At the front of a bench instrument, this part carries the moulded front panel with its doors and centres the hood that slides on from behind. Positions are (across from the centreline, positive to the right as seen from the front; height above the bench) in mm. The hood's inside is 317 wide, from 19.5 to 348.5 high, with 24.5 corner radii. A wall behind offers M4 threads at (±95, 30) and (±95, 82); two side braces offer M4 threads at (±147, 285). The front panel has bosses for 2.9 mm screws at (±148, 50) and (±148, 316).

These must pass: a foam ring 160 x 43 centred at (0, 76.5); a box 113 wide from 116 to 231 high; a latch at (0, 250); a lead at (0, 295); a 12 mm cable grommet at (122, 130); and a floor tab 130 wide whose top is at 21. An open door may be pressed with 30 N. 1,000 a year.

The part is a flat carrier with many openings, so I cut it from 1.5 mm galvanised steel by laser and fold it. It sits out of sight, and zinc is finish enough.

The outline is 315.8 x 327.8 mm, which leaves 0.6 mm to the hood all round. Flanges 14 mm deep on both sides and the top stiffen the sheet and guide the hood. They stop short of the round corners, with reliefs at each end.

The lower opening, 166 x 49 mm, clears the foam by 3 mm. One window, 122 mm wide from 110 to 310 high, passes box, latch and lead together. The bar left between the two openings is only 9 mm high, so the load runs down the broad sides. A notch 132 mm wide clears the floor tab.

Holes are 4.5 mm at the wall. At the braces they are 5.5 mm, because those threads sit on folded parts and vary more.

The model, in FreeCAD:

```python
"""Front frame, drawn as seen from behind.

x is the brief's distance across with its sign changed, y the height above the bench, and z runs to the rear from the front face.
"""

import math

import FreeCAD as App
import Part
from FreeCAD import Vector

Z = Vector(0, 0, 1)
CLEAR = {2: 2.4, 2.5: 2.9, 3: 3.4, 4: 4.5}
WIDTH, BOTTOM, TOP, CORNER = 320, 18, 350, 26
SHEET = 1.5
UNDER = BOTTOM + SHEET
FLOOR = UNDER + SHEET
BRACE_ZS = (60, 300)
BRACE_EAR = 30
BRACE_SCREW = (147, BRACE_ZS[1] - BRACE_EAR / 2)
BUTTON_X = 128
BAY_W = 108
SLOT_W, SLOT_ZS = 148, (61, 92)  # the opening inside the foam ring
BEZEL_BOSSES = [(x, y) for x in (-148, 148) for y in (50, 316)]
TUB_FLANGE = (130, 45)
FRAME_HOLES = [(x, z) for x in (-95, 95) for z in (30, 82)]
BRACE_HOLES = [(s * BRACE_SCREW[0], BRACE_SCREW[1]) for s in (-1, 1)]
FRAME_DUCT = (BUTTON_X - 6, 130)


def span(size, middle=0):
    return middle - size / 2, middle + size / 2


def block(xs, ys, zs, r=0):
    """A box with its upright edges rounded to r."""
    box = Part.makeBox(xs[1] - xs[0], ys[1] - ys[0], zs[1] - zs[0], Vector(xs[0], ys[0], zs[0]))
    if r:
        upright = [e for e in box.Edges if e.BoundBox.ZLength > (zs[1] - zs[0]) / 2]
        box = box.makeFillet(r, upright)
    return box


def oblong(xs, ys, r=0, inset=0):
    """A block through the sheet, with its outline and corners moved in by inset."""
    return block((xs[0] + inset, xs[1] - inset), (ys[0] + inset, ys[1] - inset), (0, SHEET), r - inset)


def holes(d, points):
    return [Part.makeCylinder(d / 2, SHEET, Vector(x, y, 0)) for x, y in points]


def relief(u):
    """A round-ended slot across the bend line, 2 wide."""
    a, b, c, d = Vector(u - 1, 2, 0), Vector(u - 1, -1, 0), Vector(u + 1, -1, 0), Vector(u + 1, 2, 0)
    wire = Part.Wire([
        Part.LineSegment(a, b).toShape(),
        Part.Arc(b, Vector(u, -2, 0), c).toShape(),
        Part.LineSegment(c, d).toShape(),
        Part.LineSegment(d, a).toShape(),
    ])
    return Part.Face(wire).extrude(Z * SHEET)


def flange(length, height):
    """Folds the sheet up on the left of the x axis, at an inside radius of one thickness."""
    s = math.sqrt(0.5)
    outer, inner = 2 * SHEET, SHEET
    p0 = Vector(0, 0, 0)
    p1 = Vector(0, outer, outer)
    p2 = Vector(0, outer, height)
    p3 = Vector(0, inner, height)
    p4 = Vector(0, inner, outer)
    p5 = Vector(0, 0, SHEET)
    section = Part.Wire([
        Part.Arc(p0, Vector(0, outer * s, outer - outer * s), p1).toShape(),
        Part.LineSegment(p1, p2).toShape(),
        Part.LineSegment(p2, p3).toShape(),
        Part.LineSegment(p3, p4).toShape(),
        Part.Arc(p4, Vector(0, inner * s, outer - inner * s), p5).toShape(),
        Part.LineSegment(p5, p0).toShape(),
    ])
    return Part.Face(section).extrude(Vector(length, 0, 0))


def panel(lip):
    """A sheet that fills the hood, with flanges at the sides and the top."""
    inset = SHEET + 0.6
    x, y = WIDTH / 2 - inset - 2 * SHEET, TOP - inset - 2 * SHEET
    x0, y0, y1 = WIDTH / 2 - CORNER - 3, BOTTOM + CORNER + 3, TOP - CORNER - 3
    sheet = oblong(span(WIDTH), (BOTTOM, TOP), CORNER, inset)
    for start, end in (((-x, y0), (-x, y1)), ((-x0, y), (x0, y)), ((x, y1), (x, y0))):
        along = Vector(*end, 0) - Vector(*start, 0)
        length = along.Length
        edge = App.Placement(Vector(*start, 0), App.Rotation(Z, math.degrees(math.atan2(along.y, along.x)))).toMatrix()
        sheet = sheet.cut(oblong((-2, length + 2), (0, 10)).transformed(edge))
        for u in (-1, length + 1):  # bend reliefs
            sheet = sheet.cut(relief(u).transformed(edge))
        sheet = sheet.fuse(flange(length, lip).transformed(edge)).removeSplitter()
    return sheet


cuts = [
    oblong(span(SLOT_W), SLOT_ZS, 4, -9),
    block(span(TUB_FLANGE[0] + 2), (0, FLOOR + 0.5), (0, SHEET)),
    block(span(BAY_W + 14), (110, 310), (0, SHEET), 8),
]
cuts += holes(CLEAR[4], FRAME_HOLES)
cuts += holes(5.5, BRACE_HOLES)
cuts += holes(4, BEZEL_BOSSES)
cuts += holes(12, [(-FRAME_DUCT[0], FRAME_DUCT[1])])

part = panel(14)
for tool in cuts:
    part = part.cut(tool)

result = part.removeSplitter()
Part.show(result)
```
